The cooking space of a robotic kitchen needs a washable ceiling that closes it against steam and carries what hangs above. 100 a year. x counts from the centreline, y from the cabinet's front, z from the ceiling's underside, in mm.

- Side rails: inner faces at x ±1,000, z 75 to 125, welded and so 3 mm uncertain.
- Front rail ends at y 100. Leave a narrow gap for fresh air down the window.
- Rear ledge: y 1,135 to 1,160, at z 0, with M5 nuts at x −960, −120, 420 and 960, y 1,150. From y 1,135 back, the sides are taken by the next panel's flanges.
- Fume duct, about 20 kg, lies on top: M5 at x −921 and −191, y 240, 620 and 1,080.
- Its grease filter, 680 × 280, passes through at (−556, 360).
- Two cameras, thread M32, at x −100 and 600, y 200.
- Three fire nozzles, M16, at x −876, −556 and −236, y 165.

Steam and detergent call for 304, here 2 mm thick, laser-cut and folded. The sheet is 1,994 mm wide, which leaves 3 mm on each side to shim against the welded rails. Silicone then fills the gaps between the shims, against steam. It runs from y 108 to 1,160: an 8 mm slot for fresh air in front, and 25 mm of lap on the ledge behind.

Both sides turn up by 117 mm. The flanges reach the rails, take three M5 screws each, and stiffen the edges. They stop at y 1,135, where the next panel's flanges begin.

The filter gets an opening of 684 × 284 mm, 2 mm clear all round. Cameras and nozzles get plain holes of 32.5 and 16.5 mm, with their nuts above. The duct's six screws go into clinch nuts, since 2 mm is too thin to tap. A sheet this wide would sag under 20 kg, so its top is left flat for welded ribs.

The sheet has sixteen screw holes; without them it would lie loose on the ledge, and couldn't carry the duct. Three in each flange, at z 100 and y 200, 620 and 1,050, are upright slots of 6 × 12 mm. The welded rails may sit 3 mm high or low, and a round 5.5 mm hole would give an M5 screw only 0.25 mm each way, where the slot gives 3.5 mm. Six holes of 6.4 mm take the duct's clinch nuts, which are pressed in from below, and four of 5.5 mm lie over the ledge's nuts.

The part in build123d (millimetres):

```python
"""Ceiling, without the beam along its front edge and the three joists that are welded on to stiffen it. Its rear edge lies on the ledge. Fresh air passes over the beam, and down the window.
Here y counts from the sheet's middle, which lies 634 behind the cabinet's front."""

import math
from build123d import *

HEIGHT = 2100
DEPTH = 1800
FLOOR_GAP = 80
TOP = FLOOR_GAP + HEIGHT
BAY = 1050  # from the middle to the seam between two bays
FASCIA_DEPTH = 50
TUBE = 50
INSET = 15  # of the frame behind the fascia's outline
ROOF = TOP - INSET
INNER_FRONT = FASCIA_DEPTH + TUBE
SHIM = 3  # left on each side of what goes in between welded members, and filled to suit
PORTAL_Y = 1135
CEILING = 2040
CEILING_HALF = BAY - TUBE - SHIM
CEILING_FRONT = INNER_FRONT + 8
CEILING_REAR = PORTAL_Y + 25
COOKER_X = -556
COOKER_PITCH = 320
INLET_Y = (240, 480)
BAFFLE_FRAME = (680, 280)
CUT = Mode.SUBTRACT


def block(x0, x1, y0, y1, z0, z1, mode=Mode.ADD):
    with Locations(((x0 + x1) / 2, (y0 + y1) / 2, (z0 + z1) / 2)):
        Box(abs(x1 - x0), abs(y1 - y0), abs(z1 - z0), mode=mode)


def rod(d, z0, z1, at=((0, 0),), plane=Plane.XY, mode=Mode.ADD):
    with Locations(*[plane.location * Pos(x, y, (z0 + z1) / 2) for x, y in at]):
        Cylinder(d / 2, abs(z1 - z0), mode=mode)


def bent(t, *legs):
    """Section of a bent sheet that starts along x with its metal above. A leg is a length, or a bend (degrees to the left, inside radius)."""
    def side(offset):
        spot, heading, edges = Vector(0, offset), Vector(1, 0), []
        for leg in legs:
            if isinstance(leg, tuple):
                angle, inside = leg
                arm = heading.rotate(Axis.Z, -90) * (inside + t - offset if angle > 0 else -inside - offset)
                edges.append(Edge.make_three_point_arc(*[spot - arm + arm.rotate(Axis.Z, angle * f) for f in (0, 0.5, 1)]))
                heading = heading.rotate(Axis.Z, angle)
            else:
                edges.append(Edge.make_line(spot, spot + heading * leg))
            spot = edges[-1] @ 1
        return edges
    low, high = side(0), side(t)
    return Face(Wire([*low, Edge.make_line(low[-1] @ 1, high[-1] @ 1), *high[::-1], Edge.make_line((0, t), (0, 0))]))


def strip(start, heading, up, width, t, *legs):
    """A bent strip, centred on start; its metal lies on the side of up."""
    across = Vector(heading).cross(Vector(up))
    section = Plane(Vector(start) - across * width / 2, heading, across) * bent(t, *legs)
    extrude(section, width, dir=across)


def tray(w, h, t, right=0, back=0, left=0, front=0, r=None):
    """A sheet of w by h outside on z = 0 with flanges of these outside heights, and open corners. The radii are r, or one thickness."""
    r = r or t
    x0, x1 = -w / 2 + (r + t) * bool(left), w / 2 - (r + t) * bool(right)
    y0, y1 = -h / 2 + (r + t) * bool(front), h / 2 - (r + t) * bool(back)
    block(x0, x1, y0, y1, 0, t)
    x, y = (x0 + x1) / 2, (y0 + y1) / 2
    for high, start, heading, width in ((right, (x1, y), (1, 0), y1 - y0), (back, (x, y1), (0, 1), x1 - x0), (left, (x0, y), (-1, 0), y1 - y0), (front, (x, y0), (0, -1), x1 - x0)):
        if high:
            strip(start, heading, (0, 0, 1), width, t, (math.copysign(90, high), r), abs(high) - r - t)


FITTING_HOLE = 32.5
CEILING_Y = (CEILING_FRONT + CEILING_REAR) / 2
CEILING_CAMERAS = ((-100, 200), (600, 200))
NOZZLES = [(COOKER_X + k * COOKER_PITCH, 165) for k in (-1, 0, 1)]
RAIL_SCREWS, RAIL_Z = (200, 620, 1050), ROOF - TUBE / 2 - CEILING
DUCT_SCREWS = [(x, y) for x in (-921, -191) for y in (240, 620, 1080)]
LEDGE_SCREWS = [(x, CEILING_REAR - 10) for x in (-960, -120, 420, 960)]

with BuildPart() as ceiling:
    tray(2 * CEILING_HALF, CEILING_REAR - CEILING_FRONT, 2, right=ROOF - 8 - CEILING, left=ROOF - 8 - CEILING)
    for side in (-1, 1):
        block(side * (CEILING_HALF - 4), side * BAY, PORTAL_Y - CEILING_Y, DEPTH, 0, HEIGHT, CUT)
    with Locations((COOKER_X, sum(INLET_Y) / 2 - CEILING_Y)):
        Box(BAFFLE_FRAME[0] + 4, BAFFLE_FRAME[1] + 4, 6, mode=CUT)  # the baffle seats on the duct through here
    rod(FITTING_HOLE, 0, 2, [(x, y - CEILING_Y) for x, y in CEILING_CAMERAS], mode=CUT)
    rod(16.5, 0, 2, [(x, y - CEILING_Y) for x, y in NOZZLES], mode=CUT)
    rod(6.4, 0, 2, [(x, y - CEILING_Y) for x, y in DUCT_SCREWS], mode=CUT)  # for clinch nuts M5, pressed in from below
    rod(5.5, 0, 2, [(x, y - CEILING_Y) for x, y in LEDGE_SCREWS], mode=CUT)
    with BuildSketch(Plane.YZ), Locations(*[(y - CEILING_Y, RAIL_Z) for y in RAIL_SCREWS]):
        SlotCenterToCenter(2 * SHIM, 6, rotation=90)  # upright, as the welded rails may sit high or low
    extrude(amount=BAY, both=True, mode=CUT)

result = ceiling.part
```
